This is the upper skin of a six-rotor drone's frame, 36 mm above a lower skin; from the frame's centre, the nose points to -y. Below it lie six arm clamps, each with two M4 screws 40 mm apart across the arm, at radius 216 mm on 58, 122, 238 and 302° and 138 mm on 0 and 180°; the 28.6 mm arms' axes run 18 mm under it. It also meets spacers with 4.8 mm pilots at (±56, -30) and (±40, 150), M3 spacer studs, clinched flush into it, at (±75, ±40), M3 screws at (±42, 186.5) and (±50, -201), and panels bonded beneath at x ±144 and y -165. Above stand a housing (y -70 to 160; x ±67, and ±109 from y 80 back), 7 mm damper necks at (±25, -50) and (±25, -2), a 25 mm grommet at (0, 39) and a post, which carries the compass, at (0, -214) with a 12 mm pilot and three M3 on a 22 mm circle at 40, 140 and 270°. Rotors lift 52 N each, up to 630 mm out; 200 a year.

An arm's lift makes 52 N x 414 mm = 21.5 N m at its clamp's screws. Skins about 37 mm apart carry that as roughly 580 N along each, which is only 12 MPa in 1.21 mm sheet over the 40 mm between the screws. The upper skin is the one in compression, so its free edges matter more than its thickness. I fold them down into 6.2 mm lips.

5052-H32 takes a bend radius of one thickness. At 200 a year, a laser-cut and bent blank needs no tooling of its own.

The outline is 296 mm wide and 465 mm long. Its corners are cut square to the arms, 245 mm from the centre, and the front narrows to a 48 mm lobe under the post. The lips stop short of the corners and are notched round each arm with about 0.8 mm to spare. Five lightening windows all lie inside the housing's footprint, so rain doesn't fall straight through them. Spacer pilots get 5 mm holes and locate the plate; the M4 holes are 4.3 mm.

The part in CadQuery (millimetres):

```python
"""Top plate. The origin lies over the frame's centre, and z = 0 is the plate's upper face."""

import math
import cadquery as cq

CORNER_R, CORNER_ANGLE = 630, 58  # the four corner rotors; the hexagon is stretched along y
SIDE_R = 435  # the two side rotors
CORNER_CLAMP_R, SIDE_CLAMP_R = 192, 114  # middle of the root clamps
STOW = -20
ARMS = [
    (360 - CORNER_ANGLE, CORNER_R, CORNER_CLAMP_R, -1, 69),
    (0, SIDE_R, SIDE_CLAMP_R, 1, 56),
    (CORNER_ANGLE, CORNER_R, CORNER_CLAMP_R, -1, 89),
    (180 - CORNER_ANGLE, CORNER_R, CORNER_CLAMP_R, 1, 102),
    (180, SIDE_R, SIDE_CLAMP_R, -1, STOW),
    (180 + CORNER_ANGLE, CORNER_R, CORNER_CLAMP_R, 1, 25),
]
CLEAR = {2: 2.4, 3: 3.4, 4: 4.5}  # clearance holes by thread
PLATE_W, PLATE_L, PLATE_CORNER_R = 296, 450, 245  # the corners are cut square to the arms
PLATE_GAP = 36
TOP_T = 1.21
PLATE_NOSE_Y, PLATE_NOSE_W = -240, 48  # the front runs out to a lobe under the post
PLATE_LIP, LIP_GAP, LIP_BITE = 6.2, 0.5, 30.2  # the lips turn down, end short of the corners and are cut away round the arms
SPACER_SEAT = 5
BOX_SCREW_X = 75
BOX_SPACERS = [(sx * BOX_SCREW_X, sy * 40) for sx in (1, -1) for sy in (1, -1)]  # they hang on the top plate, their pilots in the bottom plate
HOUSING_SPACERS = [(56, -30), (-56, -30), (40, 150), (-40, 150)]  # they stand on the bottom plate, and their pilots locate the top plate
STUD_D = 3
TOP_WINDOWS = [(0, -26, 30, 76), (42, 50, 36, 48), (-42, 50, 36, 48), (0, 86, 36, 48), (83, 106, 36, 36)]  # inside the housing
HARNESS_AT, HARNESS_HOLE = (0, 39), 25  # grommet in the top plate
PANEL_FIX = 8.5
PANEL_Y = 195
REAR_TAB_X = 42
REAR_SCREWS = [(s * REAR_TAB_X, PANEL_Y - PANEL_FIX) for s in (1, -1)]
CLAMP_L = 56
CLAMP_SCREW_HOLE = 4.3
SADDLE_L = 8
OUTER_HOLES = [((CLAMP_L - SADDLE_L) / 2, sy * 20) for sy in (1, -1)]
BRACE_Y = -197
BRACE_T = 8
BRACE_HOLES = [(x, BRACE_Y - BRACE_T / 2) for x in (50, 88)]
BRACE_SCREWS = [(s * x, y) for s in (1, -1) for x, y in BRACE_HOLES]  # from below; the inner ones from above too
TRAY_Y = -26
DAMPER_HOLE = 7
DAMPERS = [(sx * 25, TRAY_Y + sy * 24) for sx in (1, -1) for sy in (1, -1)]
POST_Y = -214
POST_COLLAR_BORE = 12.3
POST_PCD, POST_ANGLES, POST_HOLE = 22, (40, 140, 270), 3.2  # three M3, unevenly spaced, set the compass to the nose within half a degree


def polar(radius, angle, across=0):
    c, s = math.cos(math.radians(angle)), math.sin(math.radians(angle))
    return (radius * c - across * s, radius * s + across * c)


CLAMP_SCREWS = [polar(clamp + x, azimuth, y) for azimuth, _, clamp, _, _ in ARMS for x, y in OUTER_HOLES]
POST_SCREWS = [(x, POST_Y + y) for x, y in (polar(POST_PCD / 2, a) for a in POST_ANGLES)]


def plate_field(sheet):
    """What stays flat of a plate, inside the bends of its lips."""
    c, s = polar(1, CORNER_ANGLE)
    shoulder, flank = (PLATE_CORNER_R - s * PLATE_L / 2) / c, (PLATE_CORNER_R - c * PLATE_W / 2) / s
    half = [(PLATE_NOSE_W / 2, PLATE_NOSE_Y), (shoulder, -PLATE_L / 2), (PLATE_W / 2, -flank), (PLATE_W / 2, flank), (shoulder, PLATE_L / 2)]
    outline = half + [(-x, y) for x, y in reversed(half)]
    return cq.Workplane("XY").polyline(outline).close().offset2D(-2 * sheet, "intersection")


def plate_lips(sheet):
    """Each lip: a plane at the middle of its root, with x outward and y up, and half its length."""
    up = cq.Vector(0, 0, 1)
    found = []
    for edge in plate_field(sheet).edges().vals():
        middle, out = edge.positionAt(0.5), edge.tangentAt(0.5).cross(up)
        out = out * math.copysign(1, out.dot(middle))
        found.append((cq.Plane(origin=middle, xDir=out, normal=out.cross(up)), edge.Length() / 2 - LIP_GAP))
    return found


def folded_lip(plane, reach, sheet):
    """A strip of sheet bent down from the edge of the plate, reaching equally far both ways from the plane."""
    k = math.sqrt(0.5)
    inner, outer = sheet, 2 * sheet  # bend radii
    return (
        cq.Workplane(plane)
        .moveTo(-LIP_GAP, 0)
        .lineTo(0, 0)
        .threePointArc((outer * k, outer * k - outer), (outer, -outer))
        .lineTo(outer, -PLATE_LIP)
        .lineTo(inner, -PLATE_LIP)
        .lineTo(inner, -outer)
        .threePointArc((inner * k, inner * k - outer), (0, -sheet))
        .lineTo(-LIP_GAP, -sheet)
        .close()
        .extrude(reach, both=True)
    )


piece = plate_field(TOP_T).extrude(-TOP_T)

for x, y, width, length in TOP_WINDOWS:
    window = cq.Workplane("XY", origin=(x, y, 0)).rect(width, length).extrude(-TOP_T).edges("|Z").fillet(10)
    piece = piece.cut(window)

for d, places in (
    (CLAMP_SCREW_HOLE, CLAMP_SCREWS),
    (DAMPER_HOLE, DAMPERS),
    (STUD_D, BOX_SPACERS),
    (CLEAR[3] + 0.4, REAR_SCREWS + BRACE_SCREWS[::2]),
    (SPACER_SEAT, HOUSING_SPACERS),
    (HARNESS_HOLE, [HARNESS_AT]),
    (POST_COLLAR_BORE, [(0, POST_Y)]),
    (POST_HOLE, POST_SCREWS),
):
    piece = piece.cut(cq.Workplane("XY").pushPoints(places).circle(d / 2).extrude(-TOP_T))

for plane, reach in plate_lips(TOP_T):
    piece = piece.union(folded_lip(plane, reach, TOP_T))

bite = (
    cq.Workplane("YZ", origin=(PLATE_L / 4, 0, -(TOP_T + PLATE_GAP / 2)))
    .circle(LIP_BITE / 2)
    .extrude(PLATE_L / 2)
)
for azimuth, *_ in ARMS:
    piece = piece.cut(bite.rotate((0, 0, 0), (0, 0, 1), azimuth))

result = piece
```
